- Twelve a year. This bracket turns with a robot's hip servo and carries the rest of the leg.
- Datum: the servo's output axis, upright.
- The servo offers two parallel faces 38 mm apart: a driven horn and a free idler, each 20.5 mm across with four M2 threads on a 16 mm circle. The horn has a centring boss 7.9 mm across and 0.8 mm high.
- The corners of the servo's case sweep a radius of 16.9 mm as the bracket turns.
- The next leg bracket bolts on flat, 21 mm from the axis, through four M2.5 countersunk holes on a 12 mm square. Its screws reach 2.5 mm past the joint.
- Loads: 4.1 N m about the axis, 88 N along it, and 8 N m tipping the joint with the next bracket.

Two parallel faces and a flat joint make a U, milled from 7075-T651 plate with walls 2.5 mm thick. Its inside corners have a radius of 2.5 mm for the cutter, and the holes are drilled on the same mill.

The web's inner face is 18.5 mm from the axis, which leaves 1.6 mm round the sweeping case. The four web holes are tapped M2.5 right through, so the screws end flush and nothing stands in that gap.

Each cheek is 22 mm wide with a round end and an 8 mm eye. On the horn's side the eye sits on the boss and four countersunk screws take the torque without play: 4.1/(4 × 0.008) = 128 N each. The other cheek has plain holes.

The cheeks spring 0.8 mm apart to pass the boss, about 68 MPa with the whole web flexing. The 8 N m is worse. With the 88 N acting 21 mm from the axis, it puts (8 + 1.8)/0.0405 = 243 N on each cheek. That bends the web at its holes to as much as 243 × 14.3/17.7 = 196 MPa. The 4.1 N m comes in by the horn's cheek alone and twists the web on its way to the screws, with a shear of 4100/(0.31 × 22 × 2.5²) = 96 MPa. Together they make √(196² + 3 × 96²) = 257 MPa. 7075-T651 plate is guaranteed for over 400 MPa, so the web bears that with a margin of more than 1.5.

Bent sheet would be cheaper, but 5052-H32 typically yields at 193 MPa and is guaranteed for only 160. At 2.5 mm it would be up to 61% overloaded and might stay bent. At 3 mm the web would still see √(136² + 3 × 68²) = 180 MPa, and the next common gauge, 4 mm, would leave the case only 0.1 mm.

CAD program (CadQuery, mm):

```python
"""Hip fork, standing on its web: the servo's axis runs along y, at z = 21."""

import math
import cadquery as cq

M2, M25, M3, M4 = 2, 2.5, 3, 4
CLEAR = {M2: 2.4, M25: 2.9, M3: 3.4, M4: 4.5}
SINK = {M2: 4.48, M25: 5.6, M4: 8.96}  # ISO 10642 heads
SERVO_T = 34
HORN_PROUD = 2
HORN_PCD = 16
HORN_FACE = SERVO_T / 2 + HORN_PROUD
WALL, CORNER_R = 2.5, 2.5  # milled from 7075-T651 plate: 5052-H32 sheet this thick would stay bent
FORK_W, FORK_INSIDE, FORK_EYE = 22, 2 * HORN_FACE, 8
SHORT_FORK = 21  # back of the web to the axis
WEB_PITCH = 12  # four screws hold the next leg bracket


def polar(r, angle):
    return r * math.cos(math.radians(angle)), r * math.sin(math.radians(angle))


HORN_HOLES = [polar(HORN_PCD / 2, a) for a in (0, 90, 270, 180)]
WEB_HOLES = [(x, y) for x in (-WEB_PITCH / 2, WEB_PITCH / 2) for y in (-WEB_PITCH / 2, WEB_PITCH / 2)]


def channel(width, inside, height):
    """A milled U: the back of its web on z = 0, its cheeks at +y and -y."""
    pocket = (
        cq.Workplane("XY", origin=(0, 0, WALL))
        .box(2 * width, inside, height, centered=(True, True, False))
        .edges("|X and <Z")
        .fillet(CORNER_R)
    )
    return (
        cq.Workplane("XY")
        .box(width, inside + 2 * WALL, height, centered=(True, True, False))
        .edges("|X and <Z")
        .fillet(CORNER_R + WALL)
        .cut(pocket)
    )


def fork(reach):
    """A channel with round cheeks, drilled at z = reach. The cheek at -y takes the horn: its eye goes on the boss, and countersunk screws clock it."""
    horn_holes = [(x, reach + z) for x, z in HORN_HOLES]
    cheeks = (
        cq.Workplane("XZ")
        .moveTo(-FORK_W / 2, 0)
        .lineTo(FORK_W / 2, 0)
        .lineTo(FORK_W / 2, reach)
        .threePointArc((0, reach + FORK_W / 2), (-FORK_W / 2, reach))
        .close()
        .pushPoints([(0, reach)])
        .circle(FORK_EYE / 2)
        .pushPoints(horn_holes)
        .circle(CLEAR[M2] / 2)
        .extrude(FORK_INSIDE, both=True)
    )
    return (
        channel(FORK_W, FORK_INSIDE, reach + FORK_W / 2 + 1)
        .intersect(cheeks)
        .copyWorkplane(cq.Workplane("XZ", origin=(0, -(FORK_INSIDE / 2 + WALL), 0)))
        .pushPoints(horn_holes)
        .cskHole(CLEAR[M2], SINK[M2], 90, depth=WALL)
    )


result = (
    fork(SHORT_FORK)
    .copyWorkplane(cq.Workplane("XY"))
    .pushPoints(WEB_HOLES)
    .circle(M25 / 2)
    .cutBlind(WALL)
)
```
